- Closes the far end of a linear module, carries its three sensor connectors and holds up the end of a clear cover strip.
- Datums: the underside, the centreline, and the base's end face.
- Base end: 66 wide up to height 34.5, then 64 wide up to 51. M4 threads 28 each side, at heights 6 and 29. Free inside for the connectors' leads: 50 wide, from height 20 to 51.
- Strip support, on the inner face: M4 threads 15 each side, at height 60.
- Strip: 49 wide, top at height 68, ending 1 mm short of the plate.
- Connectors: three, M8 x 1, fitted from outside, with a threaded tail 6 long and a hexagon 11 across flats. They stand 10 out of the plate. Fingers must get at the cords.
- Fixtures pass over at height 72.
- Rental use: dropped, dragged by its cords. 300 a year.

Cords get pulled, so the connectors screw into solid metal: 8 mm of 6061-T6, milled from plate. The whole 6 mm tail is in thread, with no nut inside to work loose.

The lower outline follows the base, so no edge stands out to catch. Above the base it narrows to a 50 mm crown that ends at height 69. The crown covers the strip's end, where a knock would chip it, and stays 3 mm under a passing fixture. The inside corners have 3.2 mm fillets for the cutter.

The connectors sit 16 mm apart at height 28. That leaves 3.3 mm between the corners of neighbouring hexagons, and the outer two clear the heads of the base screws.

All six M4 heads are sunk 4.5 mm. The outer face is flat apart from the connectors and their two guard ribs.

The connectors stand 10 mm out, and about 40 with straight cords plugged in, so with a flat plate a module dropped on this end would land on them. Two ribs take the blow instead. They are 46 long and 6 thick and stand 45 mm out, 5 past the cords' plugs, at heights 0 to 6 and 49 to 55. They leave fingers at least 16 mm above and below a 10 mm cord nut, and miss the counterbores of the M4 screws by 1.25 mm. The ribs are milled in one with the plate, so the stock is 55 mm thick. A long key reaches the M4 screws past them, and a deep 11 mm socket on an extension turns the connectors.

CAD program (FreeCAD, mm):

```python
"""End plate."""

import FreeCAD as App
import Part
from FreeCAD import Vector

CLEAR = {3: 3.4, 4: 4.5}
COUNTERBORE = {3: 6, 4: 7.5}
WALL_Z = 51
STRIP_Z = 66
BASE_W = 66
TOP_W = 64  # over the upper walls
SHOULDER_Z = 32.5  # where the lower wall ends
END_SCREWS = [(side * 28, z) for z in (6, 29) for side in (-1, 1)]  # M4 threads in the base's end
M4_SINK = 4.5
END_PLATE_T, END_PLATE_Z, END_CROWN_W, END_PLATE_FILLET = 8, 69, 50, 3.2
END_PLATE_NOOKS = [(END_CROWN_W / 2, WALL_Z), (TOP_W / 2, SHOULDER_Z + 3)]  # inside corners of its outline
STRIP_SEAT_H = 12
SEAT_SCREWS = [(side * 15, STRIP_Z - STRIP_SEAT_H / 2) for side in (-1, 1)]
SOCKET_THREAD = 8  # M8 x 1, in the plate and for the cord: an M8 A-coded panel connector for each sensor
SOCKET_YS, SOCKET_Z = (-16, 0, 16), 28
RIB_L, RIB_T, RIB_OUT, RIB_ZS = 46, 6, 45, (0, 49)  # guard the connectors; they stand out past the plugged-in cords


def drilled(d, depth, places):
    """A hole down along -x from each of the places."""
    return [Part.makeCylinder(d / 2, depth, place, Vector(-1, 0, 0)) for place in places]


def across(x, spots):
    """Places on a face square to x, from (y, z)."""
    return [Vector(x, y, z) for y, z in spots]


def end_plate_outline():
    half = [(BASE_W / 2, 0), (BASE_W / 2, SHOULDER_Z + 2), (TOP_W / 2, SHOULDER_Z + 3), (TOP_W / 2, WALL_Z), (END_CROWN_W / 2, WALL_Z), (END_CROWN_W / 2, END_PLATE_Z)]
    return half + [(-y, z) for y, z in half[::-1]]


points = across(0, end_plate_outline())
outline = Part.Face(Part.makePolygon(points + points[:1]))
plate = outline.extrude(Vector(END_PLATE_T, 0, 0))

nooks = across(END_PLATE_T / 2, [(side * y, z) for y, z in END_PLATE_NOOKS for side in (-1, 1)])
nook_edges = [e for e in plate.Edges if any(e.CenterOfMass.distanceToPoint(p) < 1e-3 for p in nooks)]
plate = plate.makeFillet(END_PLATE_FILLET, nook_edges)

ribs = [Part.makeBox(RIB_OUT, RIB_L, RIB_T, Vector(END_PLATE_T, -RIB_L / 2, z)) for z in RIB_ZS]
plate = plate.multiFuse(ribs).removeSplitter()

screws = across(END_PLATE_T, END_SCREWS + SEAT_SCREWS)
sockets = across(END_PLATE_T, [(y, SOCKET_Z) for y in SOCKET_YS])
plate = plate.cut(drilled(CLEAR[4], END_PLATE_T, screws))
plate = plate.cut(drilled(COUNTERBORE[4], M4_SINK, screws))
plate = plate.cut(drilled(SOCKET_THREAD, END_PLATE_T, sockets))

result = plate.removeSplitter()
Part.show(result)
```
